Each aiming axis of a robot's camera head is turned by a bronze worm wheel of module 1.25 with 50 teeth, for a single-start worm at 40 mm centre distance; the wheel delivers 10 N m, 14 at peak, and must not be driven back by the cameras when the motor is off. Along the worm's axis, from its point nearest the wheel's axis, two 8 x 22 x 7 ball bearings sit between 26 and 33 mm on either side, and a toothed pulley with an 8 mm bore and a set screw, 16 mm long, starts at 36 mm on one side. The drive runs in grease inside a closed housing, and 400 worms are needed a year.

Holding the load without a brake sets the thread. With a 17.5 mm pitch diameter, one start of module 1.25 rises at only 4.1 degrees. Friction of about 0.1 in grease corresponds to 5.7 degrees, so the wheel cannot drive it back.

Thread and shaft are turned as one piece from C45 bar, which keeps them on one axis. The thread is induction-hardened for wear against bronze, and the journals are ground for the bearings.

The thread is 24 mm long, about six pitches, which is well over the stretch where the wheel's teeth bear on it. Beside it the shaft drops to 12 mm, below the thread's 14.4 mm root, so the cutter runs out freely. The same 12 mm shoulders meet the bearings' inner rings and pass on the thrust, 14 N m / 0.03125 m = 450 N at peak.

One journal runs on to 52 mm for the pulley. A flat, 0.5 mm deep and 8 mm long, gives its set screw a seat. The bearing's seat, 8.005 mm for a light press, ends at 33 mm, and from there to 52 mm the shaft is 7.98 mm. At the seat's size this end would be 0.005 mm over the pulley's bore: the pulley would not slide on, and the bearing would have to be pressed along 19 mm of shaft to reach its seat. Now both pass freely, the pulley with 0.02 mm of play.

The part in CadQuery (millimetres):

```python
"""Worm."""

import math
import cadquery as cq

SLIP, PRESS = 0.02, 0.01  # play under the pulley, twice the interference of a bearing
LEAD_IN, CENTRE_DEPTH = 0.5, 3
MODULE = 1.25
WORM_PD = 17.5
PRESSURE_ANGLE = 20
WORM_LEAD = math.pi * MODULE
WORM_STEPS = [(8 + PRESS / 2, -33, -26), (12, -26, -12), (WORM_PD + 2 * MODULE, -12, 12), (12, 12, 26), (8 + PRESS / 2, 26, 33), (8 - SLIP, 33, 52)]  # the last carries the pulley
HEAD_PULLEY_Y = 36
FLAT = 0.5
WORM_FLAT = 8


def stepped(steps, lead=LEAD_IN):
    """(radius, z) along a shaft of steps, with a lead-in at each edge that stands out."""
    points = []
    for k, (d, z0, z1) in enumerate(steps):
        for z, way, j in ((z0, 1, k - 1), (z1, -1, k + 1)):
            free = not 0 <= j < len(steps) or d - steps[j][0] > 2 * lead
            points += [(d / 2 - lead, z), (d / 2, z + way * lead)][::way] if free else [(d / 2, z)]
    return points


def turned(steps):
    """A turned piece, revolved about z."""
    profile = [(0, steps[0][1]), *stepped(steps), (0, steps[-1][2])]
    return cq.Workplane("XZ").polyline(profile).close().revolve(360, (0, 0, 0), (0, 1, 0))


def half(r):
    """Half the groove's width at a radius."""
    return WORM_LEAD / 4 + (r - WORM_PD / 2) * math.tan(math.radians(PRESSURE_ANGLE))


root, tip = WORM_PD / 2 - 1.25 * MODULE, WORM_PD / 2 + MODULE + 0.3
helix = cq.Wire.makeHelix(WORM_LEAD, WORM_LEAD, WORM_PD / 2)
turn = (
    cq.Workplane("XZ")
    .polyline([(root, -half(root)), (tip, -half(tip)), (tip, half(tip)), (root, half(root))])
    .close()
    .sweep(helix, isFrenet=True)
)

worm = turned(WORM_STEPS)
for k in range(-4, 4):
    worm = worm.cut(turn.translate((0, 0, k * WORM_LEAD)))

flat = cq.Workplane("XY", origin=(4 - FLAT, 0, HEAD_PULLEY_Y)).box(1 + FLAT, 10, WORM_FLAT, centered=(False, True, False))
centre_hole = cq.Solid.makeCone(
    0,
    CENTRE_DEPTH * math.tan(math.radians(30)),
    CENTRE_DEPTH,
    pnt=cq.Vector(0, 0, WORM_STEPS[-1][2] - CENTRE_DEPTH),
)

result = worm.cut(flat).cut(centre_hole)
```
